This is the right-hand floor member of a free-standing gym press, and 300 are needed a year. Take the centre of the front cross member's joint as datum, on the inner side and 44 mm above the floor. That joint has four M10 screws at ±88 mm lengthwise and ±18 mm in height, through a plate 210 x 74 mm. The rear joint is centred 673.8 mm further back at the same height, with two M10 screws at ±57 mm through a plate 146 x 70 mm. No spanner can reach behind either joint. Loaded plates hang up to 397 mm ahead of the datum, so the floor support must reach beyond that, on 4 mm rubber feet 80 mm long. The front foot carries up to 2.5 kN. The whole machine may be 1,500 mm long.

The joint plates are up to 74 mm high, and the rail has to work as a beam between its feet. I use 80 x 45 x 3 mm S235 tube on edge, which with 4 mm feet also puts the joints 44 mm above the floor.

The rail is 1,290 mm long on its centreline and reaches 471 mm ahead of the datum, so the plates' weight always falls inside the front foot. That foot's middle is 431 mm from the joint: 2.5 kN x 431 mm over about 14 cm³ is just under 80 MPa.

The tube is sawn, with both ends sloped 17° so that the underside is the longer. Six 18 mm holes in the inner wall take round weld nuts, as the inside can't be reached. Each hole has a 2 mm bevel, so that the weld can be dressed flush and the joint plate lies flat. The outer wall stays whole.

CAD program (OpenSCAD, mm):

```openscad
/*
Right rail.

The origin is the front end of the tube's centreline, 471 mm ahead of the front joint's centre
and 22.5 mm outward of it. X runs rearward, Y up and Z outward.
*/

$fn = 96;
eps = 0.01;

WALL = 3;
TUBE_R = 6;
SLIM_W = 80;  // the rail's height and width
SLIM_H = 45;
PLATE = 8;
WELD_BEVEL = 2;
WELD_NUT_D = 18;  // M10; a jig holds it flush in the wall, and its weld is dressed
RAIL_X = 682.5;
RAIL_FRONT = -705;
END_SLOPE = 17;
RAIL_LENGTH = 1290;
SPAN = RAIL_X - SLIM_H / 2 - PLATE;  // centre to the cross members' end plates
FRONT_END_BOLTS = [for (y = [88, -88], z = [18, -18]) [y, z]];
REAR_END_BOLTS = [[57, 0], [-57, 0]];
REAR_Y = 440;
CONVERGE = 33;
SIDE_OFFSET = 512;
LEG_FOOT = 100;

SWEEP = 13;
MIDDLE_HALF = 285;
LEG_X = SIDE_OFFSET * cos(CONVERGE) + LEG_FOOT * sin(CONVERGE);
LEG_Y = LEG_FOOT * cos(CONVERGE) - SIDE_OFFSET * sin(CONVERGE);
FRONT_Y = LEG_Y + (LEG_X - MIDDLE_HALF) * tan(SWEEP);
FRONT_END_Y = FRONT_Y - (SPAN - MIDDLE_HALF) * tan(SWEEP);

rail_nuts = [
    for (b = FRONT_END_BOLTS) [FRONT_END_Y + b[0] - RAIL_FRONT, b[1]],
    for (b = REAR_END_BOLTS) [REAR_Y + b[0] - RAIL_FRONT, b[1]]
];

module rounded_rect(w, h, r) {
    offset(r = r)
        square([w - 2 * r, h - 2 * r], center = true);
}

module tube() {
    translate([-SLIM_W, 0, 0])
        rotate([90, 0, 90])
            linear_extrude(height = RAIL_LENGTH + 2 * SLIM_W)
                difference() {
                    rounded_rect(SLIM_W, SLIM_H, TUBE_R);
                    rounded_rect(SLIM_W - 2 * WALL, SLIM_H - 2 * WALL, TUBE_R - WALL);
                }
}

// the two mitres, drawn wider than the tube
run = SLIM_W * tan(END_SLOPE);

module mitres() {
    linear_extrude(height = 2 * SLIM_H, center = true)
        polygon([
            [-run, -SLIM_W],
            [RAIL_LENGTH + run, -SLIM_W],
            [RAIL_LENGTH - run, SLIM_W],
            [run, SLIM_W]
        ]);
}

module nut_seat() {
    translate([0, 0, -eps]) {
        cylinder(d = WELD_NUT_D, h = 2 * WALL + eps);
        cylinder(
            r1 = WELD_NUT_D / 2 + WELD_BEVEL + eps,
            r2 = WELD_NUT_D / 2,
            h = WELD_BEVEL + eps
        );
    }
}

// the nut seats open on the inner side, at -Z
difference() {
    intersection() {
        tube();
        mitres();
    }
    for (p = rail_nuts)
        translate([p[0], p[1], -SLIM_H / 2])
            nut_seat();
}
```
